The battery of a small quadcopter is tied down by a hook-and-loop strap that passes under one bar on each side. Design that bar; 4,000 a year.

Take the mounting plate's top face as z 0 and the first screw as y 0.
- Two M2 screws come up through the plate at y 0 and y 29, and reach 3 mm above it.
- The strap is 15 mm wide and 1.6 mm thick, centred at y 14.5, and must thread through by hand.
- Pulled tight in a hard stop, the strap lifts the bar with 100 N.
- The bar may be up to 6 mm wide and 8 mm high, so that it stays clear of the battery.
- No permanent bend is allowed.

100 N on a bar this small decides the alloy. The bridge is 2.4 mm wide and 1.8 mm high, and spans 24.2 mm between the feet. If I ignore the stiffness of the feet, the 15 mm strap gives 418 N mm, and 418 / 1.30 mm³ = 322 MPa. 7075-T6 yields at 503 MPa; 6061-T6, at about 275, could bend.

Its underside is 4 mm above the plate, so the 1.6 mm strap threads through easily. The bridge slopes down to both feet instead of meeting them at a square corner.

The feet are 4.4 mm wide, which leaves 1.2 mm of metal beside each M2 thread, and 3 mm high, so the screws end flush. The bar is milled lying on its side, where the whole arch is one contour, and then tapped.

CAD program (CadQuery, mm):

```python
"""Strap bar."""

import cadquery as cq

FOOT_H = 3
STRAP_BAR_SPAN = 29
STRAP_BAR_W = 4.4
BRIDGE_W = 2.4
STRAP_BAR = [(-2.4, 0), (2.4, 0), (2.4, 0.7, 0.8), (7.6, 4, 2), (21.4, 4, 2), (26.6, 0.7, 0.8), (26.6, 0), (31.4, 0), (31.4, FOOT_H, 0.6), (26.6, FOOT_H, 1.6),
             (22, 5.8, 3), (7, 5.8, 3), (2.4, FOOT_H, 1.6), (-2.4, FOOT_H, 0.6)]
BRIDGE_FROM = 3.6

step = (STRAP_BAR_W - BRIDGE_W) / 2

bar = cq.Workplane("YZ").polyline([corner[:2] for corner in STRAP_BAR]).close().extrude(STRAP_BAR_W / 2, both=True)
for corner in STRAP_BAR:
    if len(corner) == 3:
        y, z, r = corner
        bar = bar.edges(cq.selectors.NearestToPointSelector((0, y, z))).fillet(r)

for s in (1, -1):
    side = (
        cq.Workplane("XY")
        .polyline([(s * BRIDGE_W / 2, BRIDGE_FROM), (s * BRIDGE_W / 2, STRAP_BAR_SPAN - BRIDGE_FROM),
                   (s * STRAP_BAR_W / 2, STRAP_BAR_SPAN - BRIDGE_FROM + step), (s * STRAP_BAR_W / 2, BRIDGE_FROM - step)])
        .close()
        .extrude(7)
    )
    bar = bar.cut(side)

holes = cq.Workplane("XY").pushPoints([(0, 0), (0, STRAP_BAR_SPAN)]).circle(1).extrude(7)

result = bar.cut(holes)
```
